- Closes the belt drive under a robot's left forearm and keeps fingers, hair and dust out. Removed to change the belt.
- Datum: wrist axis, x toward the hand, y left; z = 0 is the lower rim of the belt housing.
- Housing outline: a band 60 mm wide with ends of 30 mm radius, its middle line an arc from the axis through (-97.4, -20.5) to (-159, -18).
- M3 threads in the housing at (-183.5, -13.7) and (-44.2, -1.1).
- Inside, the belt reaches z -0.5, a pulley flange -2 and a fixed bearing bridge -7.5.
- Light knocks; people may touch it, so nothing should stand out below.
- 2 a year.

For two covers a year with a curved outline, printing in PETG needs no tool and stands the odd knock. The cover is a tray that continues the housing's outline, so the joint shows only as a line.

The bearing bridge sets the depth. It hangs 7.5 mm below the rim; 0.9 mm of air and a 1.6 mm floor make 10 mm. The walls are 2 mm.

Two M3 screws hold it, one near the rear end and one inside the belt's loop. Each runs through a boss of full height, which bears on the housing, so tightening does not bow the floor. The heads are countersunk and leave the underside smooth.

It prints on its outer face. The visible side comes out flat, the walls and bosses rise straight up, and no support is needed in the tray.

The part in CadQuery (millimetres):

```python
"""Left forearm cover. Here x = 0 is the elbow axis, and the wrist axis, the brief's datum, lies at x = 230; y and z are as in the brief."""

import math
import cadquery as cq

CLEAR = 3.4  # ISO 273 clearance hole, M3
SINK = 6.8  # countersink for an ISO 10642 head, M3
LENGTH, BOW, PLATE = 230, -21, 160  # between pivots, sagitta, plates' length
LINK_R = 30
LID_T = 10
PLATE_WALL = 2
COVER_SKIN = 1.6
BOSS_R, END_BOSS_R = 5.5, 4.5
CUTTER_R = 4.5
BELT_CENTRES = 99.5
COVER_POST = (56, 8)  # from the servo's axis, along the belt and to its left

BOW_R = LENGTH**2 / (8 * abs(BOW)) + abs(BOW) / 2


def spot(back, side=0, along=0):
    """The place on the link's bowed middle line that lies `back` from the far pivot, moved `side` to the left and `along` the line's tangent."""
    angle = math.asin(LENGTH / (2 * BOW_R)) - 2 * math.asin(back / (2 * BOW_R))
    return (
        LENGTH / 2 + (BOW_R - side) * math.sin(angle) + along * math.cos(angle),
        BOW + BOW_R - (BOW_R - side) * math.cos(angle) + along * math.sin(angle),
    )


def bowed(z, near, far, half):
    """The link's outline between two stations, with round ends, at height z."""
    middle = (near + far) / 2
    return (
        cq.Workplane("XY", origin=(0, 0, z))
        .moveTo(*spot(near, -half))
        .threePointArc(spot(middle, -half), spot(far, -half))
        .threePointArc(spot(far, 0, half), spot(far, half))
        .threePointArc(spot(middle, half), spot(near, half))
        .threePointArc(spot(near, 0, -half), spot(near, -half))
        .close()
    )


def post(at, r):
    """A round post as high as the pocket."""
    return cq.Workplane("XY", origin=(0, 0, FLOOR)).center(*at).circle(r).extrude(-FLOOR)


FLOOR = COVER_SKIN - LID_T

# screws: one in the round end, one beside the belt
end_screw = spot(PLATE + LINK_R - 6)
servo_x, servo_y = spot(BELT_CENTRES)
span = math.hypot(LENGTH - servo_x, -servo_y)
way_x, way_y = (LENGTH - servo_x) / span, -servo_y / span
belt_screw = (
    servo_x + way_x * COVER_POST[0] - way_y * COVER_POST[1],
    servo_y + way_y * COVER_POST[0] + way_x * COVER_POST[1],
)

# The pocket that a cutter of radius CUTTER_R leaves inside the wall and around the bosses
centres = (
    bowed(FLOOR, PLATE, 0, LINK_R - PLATE_WALL - CUTTER_R)
    .extrude(-FLOOR)
    .cut(post(end_screw, END_BOSS_R + CUTTER_R))
)
pocket = (
    centres.faces("<Z")
    .wires()
    .toPending()
    .offset2D(CUTTER_R)
    .extrude(-FLOOR, combine=False)
    .cut(post(belt_screw, BOSS_R))
)

cover = bowed(-LID_T, PLATE, 0, LINK_R).extrude(LID_T).cut(pocket)

# countersunk from below, where the workplane's y points to -y
cover = (
    cover.faces("<Z")
    .workplane(origin=(0, 0, -LID_T))
    .pushPoints([(x, -y) for x, y in (end_screw, belt_screw)])
    .cskHole(CLEAR, SINK, 90)
)

result = cover
```
